In the middle of a robot's lift a large gear turns on a thin ball bearing, 100 × 125 × 13 mm. Its inner ring stands still on a hub and must be held down. The same piece has to carry a camera that looks straight up.

From the upper face of the inner ring:

- The hub ends 0.3 mm lower. It has a 50 mm bore and four 6.6 mm holes on an 84 mm circle; M6 threads lie beneath them.
- The ring's still part reaches out to 108 mm diameter.
- The gear turns round it with an opening of 118 mm, and its top is 3 mm higher.
- The camera is 64 mm across, with four M4 threads on a 24 mm square and a 12 mm plug in the middle of its underside.

The camera weighs 190 g. One a robot, 400 a year.

One flat disc does both jobs: it presses on the ring and gives the camera a level seat.

At 108 mm diameter it covers the whole still part of the ring, 4 mm all round, and keeps 5 mm from the turning gear. The hub stops 0.3 mm short, so the four screws press the disc on the ring and not on the hub, provided that they are tightened lightly. They pull 8 mm inside the ring: at the usual 10 N m, about 8 kN each, the disc would yield, sag onto the hub and dish under the camera. They therefore get 1 N m and medium threadlocker. That is 0.8 kN each and 3.3 kN in all, which bends the disc less than 0.1 mm at the screws and is ample for a spur gear, which gives no thrust. At 3 mm thick it ends level with the top of the gear.

The camera's screws come from below, through 4.5 mm holes. Their heads lie within the hub's 50 mm bore, as does the plug, which passes an 18 mm hole in the middle. The camera is therefore fitted to the disc before the disc goes on the hub.

Laser-cut DC01 sheet, tumbled and painted, needs no bends and no machining.

CAD program (CadQuery, mm):

```python
"""Clamp plate. Clamps the central bearing's inner ring, and carries the upward camera."""

import cadquery as cq

GEAR_HUB_SHOULDER = 108
GEAR_HUB_CIRCLE = 84
CLAMP_T = 3
CAMERA_PITCH = 24
CLEAR = {3: 3.4, 4: 4.5, 5: 5.5, 6: 6.6, 8: 9, 10: 11, 12: 13.5}

result = (
    cq.Workplane("XY")
    .circle(GEAR_HUB_SHOULDER / 2)
    .circle(18 / 2)
    .polarArray(GEAR_HUB_CIRCLE / 2, 0, 360, 4)
    .circle(CLEAR[6] / 2)
    .extrude(CLAMP_T)
    .cut(
        cq.Workplane("XY")
        .rarray(CAMERA_PITCH, CAMERA_PITCH, 2, 2)
        .circle(CLEAR[4] / 2)
        .extrude(CLAMP_T)
    )
)
```
